A bright accent crosses the outer face of each arm of a pair of plastic eyeglasses, as decoration only.

Datum: the point on the arm's outer face at the middle of the accent's height and length, in mm.

- Arm at this place: 3.3 thick and 7.2 tall, with its long edges rounded to 1. It is injection moulded.
- A metal core runs inside the arm, from 1.2 to 2.1 under the outer face. It is at most 3 tall here, and its middle lies 0.2 below the datum. The accent must not touch it.
- Must not work loose, lift at the ends or catch hair.
- Sweat, skin and cleaning cloths.
- Two per pair: 100,000 a year.

A glued strip could lift at its ends, so the band is a channel that the plastic locks in. It covers the outer face, wraps both edges with the arm's own 1 mm rounding, and has legs 2 mm deep. The ends of the legs turn in as hooks, which the melt surrounds.

The gap between the hooks is 4.9 mm, so they pass the core with at least 0.75 mm to spare. The web stays 0.95 mm clear of it.

Stainless steel 304 stands up to sweat and takes a polish. Strip 0.3 mm thick is stamped and then bent four times, which suits 100,000 a year.

The band is 2.8 mm wide and 7.3 mm tall. It stands 0.05 mm proud of the arm all round: enough for a seat in the mould to hold it, too little to catch hair.

The part in OpenSCAD (millimetres):

```openscad
// Trim band. A channel that wraps the temple's outer face and both its edges, and hooks into the plastic.
//
// The origin is on the band's own outer face, 0.05 mm outside the datum; +X points out of the arm and +Z up.

$fn = 96;

END_R = 1;
BAND_W = 2.8;
BAND_H = 7.3;
BAND_T = 0.3;
BAND_LEG = 2;
BAND_HOOK = 1.2;

module opening() {
    translate([-BAND_LEG, 0])
        square([BAND_LEG, BAND_H - 2 * BAND_HOOK], center = true);
}

module outline() {
    hull()
        for (side = [-1, 1]) {
            translate([-END_R, side * (BAND_H / 2 - END_R)])
                circle(r = END_R);
            translate([-BAND_LEG + 2 * BAND_T, side * (BAND_H / 2 - 2 * BAND_T)])
                circle(r = 2 * BAND_T);
        }
}

module band() {
    rotate([90, 0, 0])
        linear_extrude(height = BAND_W, center = true)
            difference() {
                outline();
                offset(delta = -BAND_T) outline();
                opening();
            }
}

band();
```
